- Carries the inductive sensor that reads the steering angle of a driverless vehicle from an eccentric hub.
- Datum: top of the steel deck, and the vertical steering axis.
- The sensor is an M12 x 1 barrel, 45 mm long, with a lock nut. It lies level, 83.2 mm above the deck, and points at the steering axis with its face 27.5 mm away.
- Below the hub stands a 65 mm round bearing tube, up to 74 mm above the deck.
- From straight ahead to full lock on one side the gap changes by only 1.8 mm. A 100 N knock at sensor height should move the sensor less than 0.2 mm.
- The gap is set once, at assembly.
- Indoors; 300 a year.

With a signal of only 1.8 mm, stiffness matters more than strength. I use a plain upright of 8 mm S235, 30 mm wide and 98 mm high, welded to the deck at its foot. A 100 N knock at the sensor bends it 0.07 mm; the same shape in 3 mm sheet would give 1.4 mm and spoil the reading.

The sensor screws straight into an M12 x 1 thread through the plate. Turning it sets the gap, and its nut locks it, so no slot or bracket is needed. Eight millimetres gives eight full turns of that fine thread. The hole is laser-cut finely enough to tap, and masked during coating. The two top corners are rounded to 8 mm because hands work close by when the gap is set.

The model, in CadQuery:

```python
"""Sensor tab: x across, from the steering axis; y up, from the floor, 236 below the deck's top; z away from the axis, from the plate's near face, which stands 45 from it."""

import cadquery as cq

SENSOR_D = 12
DECK_TOP = 236
PLATE_T = 8
HEAD_Z = 190
HEAD_LENGTH = 120
SPACER_H = 5
LEVER_Z = HEAD_Z + HEAD_LENGTH + SPACER_H + 0.2

z = LEVER_Z + PLATE_T / 2
tab = (
    cq.Workplane("XY", origin=(0, DECK_TOP, 0))
    .box(30, z + 15 - DECK_TOP, PLATE_T, centered=(True, False, False))
    .edges("|Z and >Y")
    .fillet(8)
    .faces(">Z")
    .workplane(origin=(0, z, 0))
    .hole(SENSOR_D)
)

result = tab
```
